Design the outer half of the joint at which a drone's arm folds 90° downward. 800 a year, outdoors.

Datum: the arm's axis and the plane where both halves butt; "out" is toward the rotor.
- Carbon tube, 30 mm: starts 8 mm out, with a 3.1 mm rivet hole underneath at 31 mm. Three leads pass through.
- Fork on the other half: slot 8.8 mm wide, floor 6.3 mm behind the plane, 6 mm pivot in the plane, 24 mm below the axis. Round the pivot, the fork's cheeks reach 6 mm out. A 0.5 mm washer lies on one side; a sleeve presses from the other with 1,300 N.
- Latch, 8 mm thick: on a pressed 4 mm pin, 9 mm out and 25.5 mm up. Opened 20°, its heel stops 17.5 mm up. Its 5 mm spring stands 21.5 mm out, 16.5 mm up.
- A ring turns on the tube from 52.1 mm out. Its 5 mm peg, at 22.5 mm radius, reaches back 5 mm and needs stops 141° apart.

Load: 80 N upward, 257 mm out.

The lift makes 80 × 0.257 = 20.6 N m, and with the pivot underneath it presses the butt faces together. The part therefore needs a broad flat face more than a strong latch.

I saw it from a 6061 extrusion that already has the ring, the side ribs and the lugs, then mill the rest. That saves much cutting on 800 pieces.

The tube sits 44 mm deep in a 34 mm ring. Slits 22 mm long let two M3 screws pinch it, and the rivet hole fixes its roll. A 26 mm bore passes the leads.

The side ribs are milled back to ears 13 mm long at the mouth. They hold the pinch screws, and being 10 mm high they also stop the peg after 141°.

Below, the tongue is 7.8 mm wide, which leaves room for the washer and 0.5 mm on the sleeve's side. Its heel ends 6.3 mm under the pivot, so at 90° it lies flat on the fork's floor. Above, an 8.4 mm slot guides the latch, and a shallow pocket seats the spring.

The model, in CadQuery:

```python
"""Hinge tongue."""

import cadquery as cq

M3_CLEAR = 3.4
LEAD_IN = 0.5
TUBE_D = 30
CLOCK_HOLE = 3.1
HINGE_RIVET_X = 31
SLIT = 1.5
HINGE_L = 52
HINGE_RING = 34
HINGE_SEAT = 8
HINGE_BORE = 26
HINGE_LUG_W, HINGE_FLAT, HINGE_RIB_H, HINGE_RIB_Y, HINGE_EAR_Y, HINGE_EAR_L = 16, 17.5, 10, 17.5, 24.5, 13
HINGE_PINCH_X, HINGE_PINCH_Y, HINGE_SLIT_L = 46.5, 20.5, 22
PIVOT_Z, PIVOT_D, PIVOT_LUG_R = -24, 6, 6
TONGUE_W = 7.8
FORK_DEPTH = 6.3
HEEL_L, HEEL_ROOT = 12, 19  # folded, the tongue's heel lies on the fork's floor from 5 to 11 mm under the pivot
HEEL_Z = PIVOT_Z - HEEL_L + 1
TONGUE_SHOULDER, FORK_TOP, FORK_CORNER = 7, -15, 2.6
LATCH_X = 9
LATCH_Z = 25.5
LATCH_SLOT = 8.4
LATCH_LUG_TOP = 31
PIN_HOLE = 3.97
SPRING_X = 21.5
SPRING_SEAT_D = 5.5
SPRING_FOOT = 16.5


def hinge_section(bore):
    """The extruded section that both halves are cut from."""
    ring = cq.Workplane("YZ").circle(HINGE_RING / 2).extrude(HINGE_L, both=True)
    lug = (
        cq.Workplane("YZ")
        .center(0, (LATCH_LUG_TOP + HEEL_Z) / 2)
        .rect(HINGE_LUG_W, LATCH_LUG_TOP - HEEL_Z + 2)
        .extrude(HINGE_L, both=True)
    )
    return (
        cq.Workplane("XY")
        .box(2 * HINGE_L, 2 * HINGE_EAR_Y, HINGE_RIB_H)
        .edges("|X")
        .fillet(1)
        .union(ring)
        .union(lug)
        .cut(cq.Workplane("YZ").circle(bore / 2).extrude(HINGE_L, both=True))
    )


def corner(x, z):
    return cq.selectors.NearestToPointSelector((x, 0, z))


# folded, the heel meets the floor of the fork
profile = (
    cq.Workplane("XZ")
    .moveTo(0, PIVOT_Z + PIVOT_LUG_R)
    .threePointArc((-PIVOT_LUG_R, PIVOT_Z), (0, PIVOT_Z - PIVOT_LUG_R))
    .lineTo(5, PIVOT_Z - FORK_DEPTH)
    .lineTo(HEEL_L + 1, PIVOT_Z - FORK_DEPTH)
    .lineTo(HEEL_ROOT, -HINGE_FLAT)
    .lineTo(HINGE_L, -HINGE_FLAT)
    .lineTo(HINGE_L, HINGE_FLAT)
    .lineTo(16, HINGE_FLAT)
    .lineTo(14, LATCH_LUG_TOP)
    .lineTo(0, LATCH_LUG_TOP)
    .close()
    .extrude(HINGE_EAR_Y, both=True)
    .edges(corner(HEEL_L + 1, PIVOT_Z - FORK_DEPTH)).fillet(3)
    .edges(corner(HEEL_ROOT, -HINGE_FLAT)).fillet(4.5)
    .edges(corner(16, HINGE_FLAT)).fillet(4.5)
    .edges(corner(14, LATCH_LUG_TOP)).fillet(4)
    .edges(corner(0, LATCH_LUG_TOP)).fillet(1.5)
)

# the ribs stay only as ears at the mouth
ear = HINGE_L - HINGE_EAR_L
ribs = (
    cq.Workplane("XY")
    .box(ear + 10, 30 - HINGE_RIB_Y, 20)
    .edges("|Z and >X and <Y")
    .fillet(4.5)
    .translate(((ear - 10) / 2, (30 + HINGE_RIB_Y) / 2, 0))
    .mirror("XZ", union=True)
)

tube = (
    cq.Workplane("XY")
    .polyline([
        (HINGE_SEAT, 0),
        (HINGE_SEAT, TUBE_D / 2),
        (HINGE_L - LEAD_IN, TUBE_D / 2),
        (HINGE_L, TUBE_D / 2 + LEAD_IN),
        (HINGE_L, 0),
    ])
    .close()
    .revolve(360, (0, 0, 0), (1, 0, 0))
)

slit = cq.Workplane("XY").box(2 * HINGE_SLIT_L, 2 * HINGE_EAR_Y, SLIT).translate((HINGE_L, 0, 0))

pinch = cq.Workplane("XY").pushPoints([(HINGE_PINCH_X, hand * HINGE_PINCH_Y) for hand in (-1, 1)])
pinch_clear = pinch.circle(M3_CLEAR / 2).extrude(HINGE_RIB_H)
pinch_thread = pinch.circle(3 / 2).extrude(-HINGE_RIB_H)

clock_hole = cq.Workplane("XY").center(HINGE_RIVET_X, 0).circle(CLOCK_HOLE / 2).extrude(-HINGE_FLAT)

latch_slot = (
    cq.Workplane("XY", origin=(0, 0, HINGE_FLAT))
    .box(2 * HINGE_L, LATCH_SLOT, 20, centered=(True, True, False))
)

pivot_hole = cq.Workplane("XZ").center(0, PIVOT_Z).circle(PIVOT_D / 2).extrude(HINGE_LUG_W, both=True)
pin_hole = cq.Workplane("XZ").center(LATCH_X, LATCH_Z).circle(PIN_HOLE / 2).extrude(HINGE_LUG_W, both=True)

fork = (
    cq.Workplane("XY")
    .box(2 * TONGUE_SHOULDER, 12, 20)
    .edges("|X")
    .fillet(FORK_CORNER)
    .translate((0, (TONGUE_W + 12) / 2, FORK_TOP - 10))
    .mirror("XZ", union=True)
)

spring_seat = (
    cq.Workplane("XY", origin=(SPRING_X, 0, SPRING_FOOT))
    .circle(SPRING_SEAT_D / 2)
    .extrude(5)
)

result = (
    profile
    .intersect(hinge_section(HINGE_BORE))
    .cut(ribs)
    .cut(tube)
    .cut(slit)
    .cut(pinch_clear)
    .cut(pinch_thread)
    .cut(clock_hole)
    .cut(latch_slot)
    .cut(pivot_hole)
    .cut(pin_hole)
    .cut(fork)
    .cut(spring_seat)
)
```
